Design the seat for a quadcopter's flight battery, 100 a year. It stands on the roof plate. Datum: craft centre, x forward, y left, z = 0 on the plate.

- Battery: 81 x 34 x 27 mm, some makes 35.5 mm wide, centred at x = 0.5 on a 2 mm rubber pad. Leads leave at the rear. With the camera and its mount on top it presses down with 16 N.
- Four M3 screws at (±27, ±13.5), each with a 5.4 mm metal collar whose 7 mm flange starts at z = 1; the heads end at z = 3.15.
- A strap, 20 x 1.4 mm, centred at x = -1, runs down both sides and under the plate.
- Two 4 mm supply wires rise at y = -26, between x = -8 and 4, and need guiding.
- A circuit board below is reached through plate openings 20 mm square at x = ±12.

A shallow box with a guide on its side suits a PETG print, flat on its floor and without support.

It is 36 mm wide inside for the widest battery, with 1.6 mm side walls and a chamfered rim. The walls are 10 mm high, so they cover the lowest 5 mm of the battery above its pad. A front wall and a low rear lip stand 82 mm apart; above the lip the rear is open for the leads.

The floor is 3 mm thick, which nearly buries the screw heads. Round each screw it thins to 1 mm, the height at which the collar's flange holds it. Two 18 x 26 mm windows keep the board in reach, and two smaller ones lie beyond them.

On the right a 2.4 mm thick hook goes round the supply wires. Its mouth is 3 mm wide; the strap passes through it and closes it.

The part in CadQuery (millimetres):

```python
"""Battery tray. Stands on the top plate, z = 0; open to the rear."""

import cadquery as cq

SIDES = (-1, 1)  # right, left
POST_Y = 13.5
POST_X = (-63.5, -27, 27, 68.5)
WINDOW_R = 3
WALL, PRINT_PLAY = 1.6, 0.2
COLLAR_D = 5.4
COLLAR_FLANGE_D = 7
HEAD_SEAT = 1  # print under a collar's flange
COLLAR_HOLE = COLLAR_D + PRINT_PLAY
HEAD_BORE = COLLAR_FLANGE_D + 2 * PRINT_PLAY
PACK_ROOM, RIM_LEAD = 36, 0.6  # takes any make of pack, to 35.5 wide
TRAY_FROM, TRAY_TO, TRAY_W, TRAY_H, TRAY_FLOOR = -46, 43.5, PACK_ROOM + 2 * WALL, 10, 3
TRAY_LIP = 4.4  # behind the pack
TRAY_WINDOWS = [(21, 18, 26), (62, 15, 15)]  # pairs: pitch, length, width
HOOK_FROM, HOOK_TO, HOOK_OUT, HOOK_T = -13.5, 7, 30.8, 2.4
PACK_L = 81
PACK_X = 0.5
POSTS = [(x, s * POST_Y) for x in POST_X for s in SIDES]

tray = (
    cq.Workplane(origin=(TRAY_FROM, 0, 0))
    .box(TRAY_TO - TRAY_FROM, TRAY_W, TRAY_H, centered=(False, True, False))
    .edges("|Z and >X")
    .fillet(2)
)
tray = tray.cut(
    cq.Workplane(origin=(TRAY_FROM - 2, 0, TRAY_FLOOR))
    .box(TRAY_TO - TRAY_FROM, PACK_ROOM, TRAY_H, centered=(False, True, False))
)
tray = tray.edges(
    cq.selectors.BoxSelector(
        (TRAY_FROM + 1, -PACK_ROOM / 2 - 0.1, TRAY_H - 0.1),
        (TRAY_TO - 1, PACK_ROOM / 2 + 0.1, TRAY_H + 0.1),
    )
).chamfer(RIM_LEAD)
tray = tray.union(
    cq.Workplane(origin=(PACK_X - PACK_L / 2 - 0.5 - WALL, 0, TRAY_FLOOR))
    .box(WALL, TRAY_W, TRAY_LIP, centered=(False, True, False))
)

# the hook round the supply wires; the strap runs behind it and closes it
y = HOOK_T / 2 - HOOK_OUT
hook_line = cq.Wire.makePolygon(
    [
        (HOOK_FROM, -0.2 - TRAY_W / 2),
        (HOOK_FROM, -23.5),
        (HOOK_FROM + 5, y),
        (HOOK_TO - 1, y),
        (HOOK_TO - 1, -23.8),
    ]
).fillet(3)
tray = tray.union(
    cq.Workplane().add(hook_line).toPending().offset2D(HOOK_T / 2).extrude(TRAY_H)
)

for pitch, length, width in TRAY_WINDOWS:
    tray = tray.cut(
        cq.Workplane()
        .rarray(pitch, 1, 2, 1)
        .rect(length, width)
        .extrude(TRAY_FLOOR)
        .edges("|Z")
        .fillet(WINDOW_R)
    )

tray = (
    tray.copyWorkplane(cq.Workplane(origin=(0, 0, TRAY_FLOOR)))
    .pushPoints(POSTS[2:6])
    .cboreHole(COLLAR_HOLE, HEAD_BORE, TRAY_FLOOR - HEAD_SEAT, depth=TRAY_FLOOR)
)

result = tray
```
